A clockwork motor for a walking toy runs between two plates, 18 mm apart inside. The other plate exists; this one closes the motor. Datum: the winding arbor's axis, x rearward, y up.

- Shafts: arbor, 2.98 over its corners, at (0, 0); crankshaft, 2.0, at (5.58, 11.96); star shaft, 1.5, at (5.58, 22.96); pallet staff, 1.5, at (5.58, 30.56).
- Three crosspieces 0.5 thick reach over from the other plate, at (−10.8, −13), (14.5, −9) and (5.6, 35). They are 7, 7 and 10 wide, and each ends in a tab 3.2 wide.
- The plate stands on a 0.5 floor at y = −18.8, with slots 4.1 long at x = −7 and 10.
- A drop pushes the crankshaft up with 60 N, 7 outside this plate. The other bearing is 18.5 away.
- The train must be visible and open to oil after closing.
- Keep x between −12 and 18. We build 20,000 a year.

The drop sets the bearing load: 60 × (18.5 + 7)/18.5 = 83 N. In a 2 mm hole through 0.5 mm steel that is 83 MPa of pressure, which soft sheet bears, so plain pierced holes do and no bushes are needed.

All four holes have about 0.1 mm of play and are pierced in one stroke with the windows. The die, not the assembler, then sets the gear distances.

Ears on the edge rest on the three crosspieces and are notched 3.3 mm wide for their tabs, which fold over. Two tangs, 4 mm wide, go through the floor.

Windows of 15 × 10 and 8 × 9 mm show the train and let oil in. They leave about 3 mm of sheet round the arbor's hole. The blank is zinc plated.

The part in OpenSCAD (millimetres):

```openscad
// Motor plate.

$fn = 96;

TAB_W = 3.2;
TAB_L = 2.2;
TAB_CORNER_R = 1;
FOOT_TOP = 6;
LEG_H = 42.2;
FLOOR_Z = FOOT_TOP + LEG_H;
FLOOR_T = 0.5;  // it carries the motor
TORSO_Z = FLOOR_Z + FLOOR_T;
ARBOR_Z = 67.5;
MODULE = 0.4;
MAIN_TEETH = 56;
SECOND_TEETH = 45;
PINION_TEETH = 10;
CRANK_ANGLE = 65;
CRANK_DISTANCE = MODULE * (MAIN_TEETH + PINION_TEETH) / 2;
CRANK_AT = CRANK_DISTANCE * [cos(CRANK_ANGLE), sin(CRANK_ANGLE)];
STAR_AT = CRANK_AT + [0, MODULE * (SECOND_TEETH + PINION_TEETH) / 2];
PALLET_DISTANCE = 7.6;
PALLET_AT = STAR_AT + [0, PALLET_DISTANCE];
PIVOT_D = 1.5;  // the star's wire and the pallet's pivots
CRANK_D = 2;
SHAFT_PLAY = 0.1;
FRAME_HALF = 9;  // inside the motor's plates
SQUARE = [2.4, 0.5];  // the arbor's wire: across the flats, corner radius; it runs on its corners
ARBOR_HOLE = 3.1;
ARBOR_PLAY = 0.05;  // of what sits on it
SPRING_T = 0.15;
SPRING_ZONES = [[12, 0.25], [10, 0.55]];  // turns and pitch, run down: close inside, so that all coils are strained about alike
SPRING_HOOK_R = 0.7;
LOOP_HALF = (SQUARE[0] + SPRING_T) / 2 + ARBOR_PLAY;
LOOP_SIDE = 2 * (LOOP_HALF - SPRING_HOOK_R);
LOOP_R = LOOP_SIDE / sqrt(2) + SPRING_HOOK_R;  // to its corners
SPRING_FRONT = -SPRING_ZONES[0][0] * SPRING_ZONES[0][1]
    - SPRING_ZONES[1][0] * SPRING_ZONES[1][1] - LOOP_R;  // where the last half turn ends
PALLET_WEIGHT = [23, 5, 0.8];  // long, wide, above the staff
PALLET_BANK = 9.5;  // degrees each way at which the weight meets the top spacer; a point passes at 6
FRAME_T = 0.5;
SPACER_W = 7;
BANK_W = 10;  // the top spacer, whose edges bank the pallet
FRAME_FRONT = FRAME_T + SPRING_FRONT - SPRING_HOOK_R;
FRAME_REAR = 14;
FRAME_TOP = PALLET_AT[1] + (PALLET_WEIGHT[2] + PALLET_WEIGHT[1] / 2) / cos(PALLET_BANK)
    + BANK_W / 2 * tan(PALLET_BANK) - FRAME_T / 2;
FRAME_SLOPE = [[FRAME_FRONT, 11], [-1.5, FRAME_TOP]];
FRAME_BOTTOM = TORSO_Z - ARBOR_Z;
FRAME_CORNER_R = 1.5;
ANCHOR_Y = -13;  // the front spacer, round which the mainspring hooks
SPACERS = [  // root, direction of the way out, width
    [[FRAME_FRONT, ANCHOR_Y], 180, SPACER_W],
    [[FRAME_REAR, -9], 0, SPACER_W],
    [[PALLET_AT[0], FRAME_TOP], 90, BANK_W],
];
FRAME_FEET_X = [-7, 10];
FRAME_FOOT_W = 4;
PLATE_WINDOWS = [[[1.5, -10], 15, 10], [[-3, 9], 8, 9]];  // middle, wide, high: to see and oil the train

eps = 0.01;

module rounded_rectangle(wide, high, r) {
    offset(r = r)
        square([wide - 2 * r, high - 2 * r], center = true);
}

// A tab that leaves a sheet's edge towards -y, goes through what it holds and
// lies folded over it, towards -z. The origin is in the middle of the thickness.
module tab(rise, width, t) {
    land = rise - t / 2;
    r = t / 2;  // inside the bend
    end = -t - TAB_L;

    intersection() {
        // the bent strip, from the side
        rotate([90, 0, -90])
            linear_extrude(width + 2, center = true)
                polygon(concat(
                    [[-eps, -t / 2], [-eps, t / 2]],
                    [for (i = [0:24]) let (a = 90 - i * 90 / 24)
                        [land + (r + t) * cos(a), -t + (r + t) * sin(a)]],
                    [[land + r + t, end], [land + r, end]],
                    [for (i = [0:24]) let (a = i * 90 / 24)
                        [land + r * cos(a), -t + r * sin(a)]]
                ));
        // its width and rounded end
        rotate([90, 0, 0])
            linear_extrude(2 * (land + 2 * t), center = true)
                hull() {
                    translate([-width / 2, -t])
                        square([width, 2 * t]);
                    for (side = [-1, 1])
                        translate([side * (width / 2 - TAB_CORNER_R), end + TAB_CORNER_R])
                            circle(TAB_CORNER_R);
                }
    }
}

// Both plates, with the bearing holes of the four shafts.
module frame_outline() {
    difference() {
        offset(r = FRAME_CORNER_R)
            offset(delta = -FRAME_CORNER_R)
                polygon([
                    [FRAME_FRONT, FRAME_BOTTOM],
                    [FRAME_REAR, FRAME_BOTTOM],
                    [FRAME_REAR, FRAME_TOP],
                    FRAME_SLOPE[1],
                    FRAME_SLOPE[0],
                ]);
        circle(d = ARBOR_HOLE);
        translate(CRANK_AT)
            circle(d = CRANK_D + SHAFT_PLAY);
        for (at = [STAR_AT, PALLET_AT])
            translate(at)
                circle(d = PIVOT_D + SHAFT_PLAY);
    }
}

// Ears that rest on a spacer, either side of its tab.
module ears(width, t) {
    difference() {
        rounded_rectangle(3 * t, width, t / 2);
        translate([0, -(TAB_W + SHAFT_PLAY) / 2])
            square([3 * t, TAB_W + SHAFT_PLAY]);
    }
}

module feet(t) {
    difference() {
        for (x = FRAME_FEET_X)
            translate([x, FRAME_BOTTOM, FRAME_HALF + t / 2])
                tab(FLOOR_T, FRAME_FOOT_W, t);
        // the front foot reaches under the plate's rounded corner
        translate([FRAME_FRONT, FRAME_BOTTOM, FRAME_HALF - eps])
            cube([FRAME_CORNER_R, 2 * eps, t + 2 * eps]);
    }
}

module plate(t = FRAME_T) {
    translate([0, 0, FRAME_HALF])
        linear_extrude(t)
            difference() {
                union() {
                    frame_outline();
                    for (s = SPACERS)
                        translate(s[0])
                            rotate(s[1])
                                ears(s[2], t);
                }
                for (w = PLATE_WINDOWS)
                    translate(w[0])
                        rounded_rectangle(w[1], w[2], FRAME_CORNER_R);
            }
    feet(t);
}

plate();
```
